Where the control cable enters a hanging crane control, a flexible sleeve must seal it against rain and oil and ease its bending, on any cable from 10.5 to 15 mm thick that the installer brings. It fits a 23 mm round opening in a plastic end wall 3.2 mm thick; the sleeve stands square to the wall's outer face, but the opening runs through at 23° to that axis and so shifts 1.4 mm sideways, and the sleeve must go in from outside before the cable and stay in once the cable is through. It may stand up to 140 mm out from the wall; a separate wire carries all weight and towing pull, and the volume is 20,000 a year. Inside, 24 mm from the wall's outer face, a clamp grips the cable and holds the thinnest one close to the sleeve's axis.

One sleeve has to suit every cable, so it is a cone that the installer cuts back. Its bore at the four beads is about 10.2, 10.9, 12.7 and 14.4 mm. Cut at the right bead, it stretches over the cable and grips, and the bead thickens the cut end. The cone is 83 mm long and tapers outside from 30.5 to 13 mm, so it bends more easily towards the tip.

The groove follows the slanted opening. Its neck is 24 mm across in a 23 mm hole, which squeezes the rubber by 0.5 mm all round.

Behind the wall a lip reaches 3 mm past the hole's edge all round. Its sloped front folds through while the sleeve is empty. With the thinnest cable centred by the clamp in the 15.6 mm throat, the gap is (15.6 - 10.5) / 2 = 2.55 mm, too little for the lip to fold back out.

Nitrile resists oil, but plain nitrile cracks outdoors where it is stretched, so the sleeve needs a weathering grade. The bore is widest at the wall, so the mould's core draws from that end.

The model, in CadQuery:

```python
"""Cable sleeve."""

from math import cos, radians, sin
import cadquery as cq

LEAN = 23
SIDE = 3.5
ENTRY_R, ENTRY_SQUEEZE, ENTRY_WALL, ENTRY_SKEW = 11.5, 0.5, SIDE * cos(radians(LEAN)), SIDE * sin(radians(LEAN))
ENTRY_HOLE = cq.Vector(ENTRY_SKEW / 2, 0, 0)  # cored along the case, it crosses the leaning wall askew
SLEEVE_L, SLEEVE_ROOT, SLEEVE_TIP, BEADS, BEAD_PITCH, BEAD_R = 83, 15.25, 6.5, 4, 9.5, 1.3
THROAT_R, SLEEVE_LIP = 7.8, 3  # the lip is wider than the room round the cable that it could fold into
CABLE_D = 10.8  # 8 x 1.5 mm2; the clamp, and the sleeve cut back bead by bead, take 10.5 to 15 mm
STRETCH = 0.3


def turned(sketch):
    """A sketch in radius and height, revolved about z."""
    return sketch.revolve(360, (0, 0, 0), (0, 1, 0))


neck, mouth, lip = ENTRY_R + ENTRY_SQUEEZE, CABLE_D / 2 - STRETCH, ENTRY_R + SLEEVE_LIP

# folded through the hole before the cable goes in
flange = turned(
    cq.Workplane("XZ")
    .polyline([(0, -4.5), (ENTRY_R - 0.5, -4.5), (lip, -2), (lip, 0), (0, 0)])
    .close()
)

p = cq.Workplane(
    obj=cq.Solid.extrudeLinear(
        cq.Wire.makeCircle(neck, ENTRY_HOLE, cq.Vector(0, 0, 1)),
        [],
        cq.Vector(-ENTRY_SKEW, 0, -ENTRY_WALL),
    )
)
p = (
    p.union(flange.translate((-ENTRY_SKEW / 2, 0, -ENTRY_WALL)))
    .faces("<Z")
    .workplane(origin=(0, 0, 0))
    .hole(2 * THROAT_R)
)

sleeve = turned(
    cq.Workplane("XZ")
    .polyline([
        (SLEEVE_ROOT, 0),
        (SLEEVE_TIP, SLEEVE_L),
        (mouth, SLEEVE_L),
        (mouth, SLEEVE_L - 7),
        (THROAT_R - 0.5, SLEEVE_L - 31),
        (THROAT_R, 0),
    ])
    .close()
)
beads = [SLEEVE_L - BEAD_R - 0.1 - BEAD_PITCH * i for i in range(BEADS)]
rings = turned(
    cq.Workplane("XZ")
    .pushPoints([(SLEEVE_ROOT + (SLEEVE_TIP - SLEEVE_ROOT) * z / SLEEVE_L, z) for z in beads])
    .circle(BEAD_R)
)

result = p.union(sleeve.union(rings))
```
